A pipette shows its set volume on number rings, and this gear takes the dial's motion to them. It turns with the dial's spindle, which is 7 mm across with a flat 3.05 mm from its axis. In assembly the spindle is pushed down through the gear, which already lies in the frame.

It drives a pinion of 8 teeth, module 0.3, on an axis 8.4 mm from the spindle's. The pinion must make six turns for each turn of the spindle.

There is 2.05 mm of height between the frame's deck below and the first number ring above, and that ring turns at another speed. A wall stands 7.7 mm in front of the axis.

The gear carries only the light drag of the counter; the dial's lock and end stops act elsewhere on the spindle. The pipette is autoclaved whole at 121 °C. We build 20,000 a year.

Six turns of an 8-tooth pinion call for 48 teeth. At module 0.3 the pitch radii are 7.2 and 1.2 mm, which add up to the 8.4 mm between the axes. The tips reach 7.4 mm and clear the front wall by 0.3 mm.

The gear is a plain disc 1.9 mm thick. That uses nearly all of the height and still leaves the ring above free to turn faster.

The hole follows the spindle and its flat, so the gear cannot slip and put the figures out of step with the stop. It is 0.03 mm under the spindle's diameter, for a press fit. A 0.7 mm lead-in at the top guides the spindle as it arrives from above.

I mould it in PPS-GF40, which keeps its size through steam. The teeth lie along the mould's pull, so they need no slides and no cutting afterwards.

The part in FreeCAD (millimetres):

```python
"""Drive gear."""

import FreeCAD as App
import Part
from FreeCAD import Vector

PRESS = 0.03
UP = Vector(0, 0, 1)
SPINDLE_D = 7
FLAT = 3.05
DRIVE_FACE = 1.9
DRIVE_GEAR = (48, 6.72, [(6.6, 0.3), (7.1, 0.21), (7.4, 0.1)])  # module 0.3


def gear(length, teeth, root, tooth):
    """A disc with its teeth. A wheel has a gap toward its pinion."""
    points = [Vector(r, -w, 0) for r, w in tooth] + [Vector(r, w, 0) for r, w in tooth[::-1]]
    profile = Part.Face(Part.makePolygon(points + points[:1]))
    prism = profile.extrude(UP * length)
    prisms = [prism.rotated(Vector(), UP, k * 360 / teeth) for k in range(teeth)]
    disc = Part.makeCylinder(root, length).multiFuse(prisms).removeSplitter()
    return disc.rotated(Vector(), UP, 180 / teeth)


def keyed_hole(length):
    """A hole that is tight on the spindle and its flat, with a lead-in at the top."""
    r = (SPINDLE_D - PRESS) / 2
    beyond_flat = Part.makeBox(SPINDLE_D, 2 * SPINDLE_D, length + 2, Vector(FLAT, -SPINDLE_D, -1))
    hole = Part.makeCylinder(r, length).cut(beyond_flat)
    lead_in = Part.makeCone(FLAT - 0.05, r + 0.2, 0.7, Vector(0, 0, length - 0.7))
    return hole.fuse(lead_in).removeSplitter()


wheel = gear(DRIVE_FACE, *DRIVE_GEAR).cut(keyed_hole(DRIVE_FACE))

result = wheel
Part.show(result)
```
